Where the conductor leaves the top of a 10 kV outdoor bushing, a rubber seal closes the gap round it. We need the part that presses this seal down and shelters it. Heights are from the top face of the bushing's porcelain.
- Porcelain head: 54 mm across, edge rounded 4.5 mm, with a 14 mm bore.
- Conductor: 12 mm rod through the middle, threaded from 13 mm up.
- Seal: 24 mm outside, 11.5 mm bore, 5 mm thick. It lies on the porcelain and is squeezed to 4 mm; rubber needs room to spread.
- Above: a fibre washer, 30 mm across and 1.5 mm thick, then a 5 mm metal washer and the nut that pulls everything down. The nut must sit wholly on the thread.
- Sun, rain and air from -25 to 40 °C for the transformer's life, without upkeep.
- 1800 a year.

The ring is glazed porcelain, shaped before firing. It doesn't rust, age in the sun or creep under the nut, so the seal keeps its squeeze.

A recess in the underside, 3 mm deep, houses the seal. With the seal at 4 mm, the ring's rim stands 1 mm clear of the bushing. The nut's force then goes into the rubber, and the two porcelains don't grind on each other.

The recess is 27 mm wide. The seal's 348 mm² grow to 348 x 5 / 4 = 436 mm² when squeezed, which round a 12 mm rod means 26.4 mm across, so it still fits.

Outside, the ring measures 49 mm and covers the joint against rain. Its edges are rounded, and the flat left on top, 43 mm across, carries the fibre washer. It is 9 mm high, with 6 mm of porcelain over the seal, and this puts the nut at 16.5 mm, well onto the thread. The 14 mm bore leaves 1 mm round the rod.

The part in FreeCAD (millimetres):

```python
"""HV top ring. A porcelain ring that covers the seal and squeezes it onto the rod.

z is measured from the top of the transformer's cover; the top face of the bushing's porcelain is at z = 191.
"""

import FreeCAD as App
import Part
from FreeCAD import Vector

SQUEEZED = {2: 1.6, 3: 2.4, 4: 3.2, 5: 4, 8: 6, 10: 8}
HV_SEAL = 5
HV_TOP_Z = 191
HV_RING_R = 24.5
HV_RING_Z = (192, 201)
HV_THROAT = 25
HV_NECK = 14


def outline(points):
    """A closed outline through square (x, z) corners, the first one sharp; a third number rounds that corner."""
    corners = [Vector(p[0], 0, p[1]) for p in points]
    edges = []
    last = corners[0]
    for i in range(1, len(points)):
        corner = corners[i]
        if len(points[i]) == 3:
            radius = points[i][2]
            back = (corners[i - 1] - corner).normalize()
            ahead = (corners[(i + 1) % len(corners)] - corner).normalize()
            start, end = corner + back * radius, corner + ahead * radius
            centre = corner + (back + ahead) * radius
            middle = centre - (back + ahead).normalize() * radius
            edges.append(Part.LineSegment(last, start).toShape())
            edges.append(Part.Arc(start, middle, end).toShape())
            last = end
        else:
            edges.append(Part.LineSegment(last, corner).toShape())
            last = corner
    edges.append(Part.LineSegment(last, corners[0]).toShape())
    return Part.Face(Part.Wire(edges))


bore, recess, seat, (low, top) = HV_NECK / 2, HV_THROAT / 2 + 1, HV_TOP_Z + SQUEEZED[HV_SEAL], HV_RING_Z
profile = outline([(bore, seat), (recess, seat, 1), (recess, low), (HV_RING_R, low, 2.5), (HV_RING_R, top, 3), (bore, top)])

result = profile.revolve(Vector(0, 0, 0), Vector(0, 0, 1), 360)
Part.show(result)
```
